Between the two covers on each short side of an indoor cabinet stands a middle upright. We need 600 a year, two for each cabinet. It ties the top rail to the bottom one, takes up to 1 kN down, and gives both covers something to close on.

Take the datum on the cabinet's outer face, at the post's centreline and mid height. The cabinet ends at ±1,030 mm. Rails 76 mm high lie along both ends, 3 mm behind the outer face, with M6 threads on the centreline at heights ±975 and ±1,000. The cover openings begin 30 mm to each side of the centreline. Each cover's rear lip lies 27 mm behind the outer face and ends 31 mm into the opening. It is held by 4.8 mm tapping screws driven from inside, 22 mm into the opening, at heights 0 and ±850.

A hat section suits this job: its crown is the visible strip, and its two brims are the cover seats. It is laser-cut from 3 mm mild steel, folded four times and powder-coated.

The brims reach 35 mm into each opening, so they back the whole of a cover's lip with 4 mm to spare. Their 6.5 mm holes let the 4.8 mm screws find the covers despite scatter in the bends.

The returns and brims stop at 1,906 mm to fit between the rails, while the 60 mm face continues to 2,060 mm and laps over them. Two 7.5 mm holes at each end take M6 screws with play.

The weakest place is the relief slit at each end, where a tongue 48 mm wide remains: 1,000 ÷ (48 × 3) = 7 MPa. The post is the same either way up.

CAD program (FreeCAD, mm):

```python
"""End post."""

import FreeCAD as App
import Part
from FreeCAD import Vector

H = 2060
MID = H / 2
RAIL_H = 76
POST_W = 60
POST_T = 3
POST_HOLES = (30, 55)  # from the top and bottom edges
SEAT_Y, SEAT_W, SEAT_HOLE = 27, 35, 22  # the posts' flanges behind the panels
SEAT_Z = (-850, 0, 850)
WIDE_M6 = 7.5
SHEET_HOLE = 6.5
BEND_R = 3

LEG_H = H - 2 * RAIL_H - 2
TAB_H = MID - LEG_H / 2 - POST_T  # the ends that lap over the rails, beyond a bend relief


def bends(body, *corners):
    """The upright edges at these corners and at their mirror images in x = 0."""
    return [
        e
        for e in body.Edges
        if any(
            abs(abs(e.CenterOfMass.x) - x) < 0.01 and abs(e.CenterOfMass.y - y) < 0.01
            for x, y in corners
        )
    ]


half = POST_W / 2
inner, back = half - POST_T, SEAT_Y + POST_T
right = [
    (half, 0),
    (half, SEAT_Y),
    (half + SEAT_W, SEAT_Y),
    (half + SEAT_W, back),
    (inner, back),
    (inner, POST_T),
]
outline = right + [(-x, y) for x, y in right[::-1]]
points = [Vector(x, y, -LEG_H / 2) for x, y in outline]
profile = Part.Face(Part.makePolygon(points + points[:1]))
part = profile.extrude(Vector(0, 0, LEG_H))
part = part.makeFillet(BEND_R + POST_T, bends(part, (half, 0), (inner, back)))
part = part.makeFillet(BEND_R, bends(part, (inner, POST_T), (half, SEAT_Y)))

neck_w = POST_W - 4 * POST_T
plates = [Part.makeBox(neck_w, POST_T, H, Vector(-neck_w / 2, 0, -MID))]
for z in (-MID, MID - TAB_H):
    plates.append(Part.makeBox(POST_W, POST_T, TAB_H, Vector(-half, 0, z)))
part = part.fuse(plates).removeSplitter()

holes = []
for s in (-1, 1):
    for z in POST_HOLES:
        holes.append(
            Part.makeCylinder(WIDE_M6 / 2, POST_T, Vector(0, 0, s * (MID - z)), Vector(0, 1, 0))
        )
    for z in SEAT_Z:
        holes.append(
            Part.makeCylinder(
                SHEET_HOLE / 2, POST_T, Vector(s * (half + SEAT_HOLE), SEAT_Y, z), Vector(0, 1, 0)
            )
        )

result = part.cut(holes)
Part.show(result)
```
